- Holds a lamp mast on a delivery robot's roof by way of a whip spring, and lets the lamp's two thin wires through. 50 a year.
- Datum: the foot's seat, z up. A rubber washer lies under it, 24 across with a 12 hole, 0.8 thick when squeezed.
- Roof: 3 mm plastic on 1.5 mm sheet, with a 12.5 hole. Below there is room for a thin M12 x 1.5 nut, 6 high.
- Spring: starts 4 above the seat and grips a rod of 10. The mast's end comes down to 58 above the seat.
- Rubber boot: stretches over a round collar of 24, 4 high.
- Load: the spring folds over at 2 N m, in any direction.
- Rain must not get in; road salt.

Everything here is round about one axis, so the foot is turned from bar, in two set-ups. Stainless 303 cuts well; it is passivated, but road salt may still stain it.

A collar of 24 x 4 presses the washer and seats the boot. Above it a spigot of 10 stands 12 high, chamfered so that the spring starts easily. Below, an M12 x 1.5 stud reaches 14 down. Washer and roof take 5.3 of it and the nut 6, so the nut is fully engaged. An undercut of 9.8 lets the thread run out below the collar.

A 7 mm bore takes the wires. The undercut is then the weakest ring: 2,000 N mm / 68 mm³ = 29 MPa when the spring folds. The spring gives way long before the foot does.

The model, in build123d:

```python
"""Mast foot."""

from build123d import *

MAST_D = 10
MAST_COLLAR = 4
MAST_SOCKET = 12


def outline(*points):
    """A face through corners (u, v) or (u, v, radius)."""
    if sum(a[0] * b[1] - a[1] * b[0] for a, b in zip(points, points[1:] + points[:1])) < 0:
        points = points[::-1]
    with BuildSketch(mode=Mode.PRIVATE) as face:
        Polygon(*[p[:2] for p in points], align=None)
        for u, v, radius in (p for p in points if len(p) == 3 and p[2]):
            fillet(face.vertices().sort_by_distance((u, v, 0))[0], radius)
    return face.sketch


def turned(*profile, at=Location(), mode=Mode.ADD):
    """Revolves corners (radius, z) about z."""
    revolve(at * (Plane.XZ * outline(*profile)), Axis(at), mode=mode)


top = MAST_COLLAR + MAST_SOCKET
with BuildPart() as foot:
    turned((3.5, -14), (5, -14), (6, -13), (6, -3), (4.9, -3), (4.9, 0), (12, 0), (12, MAST_COLLAR - 1), (11, MAST_COLLAR),
           (MAST_D / 2, MAST_COLLAR, 0.4), (MAST_D / 2, top - 1), (MAST_D / 2 - 0.6, top), (3.5, top))

result = foot.part
```
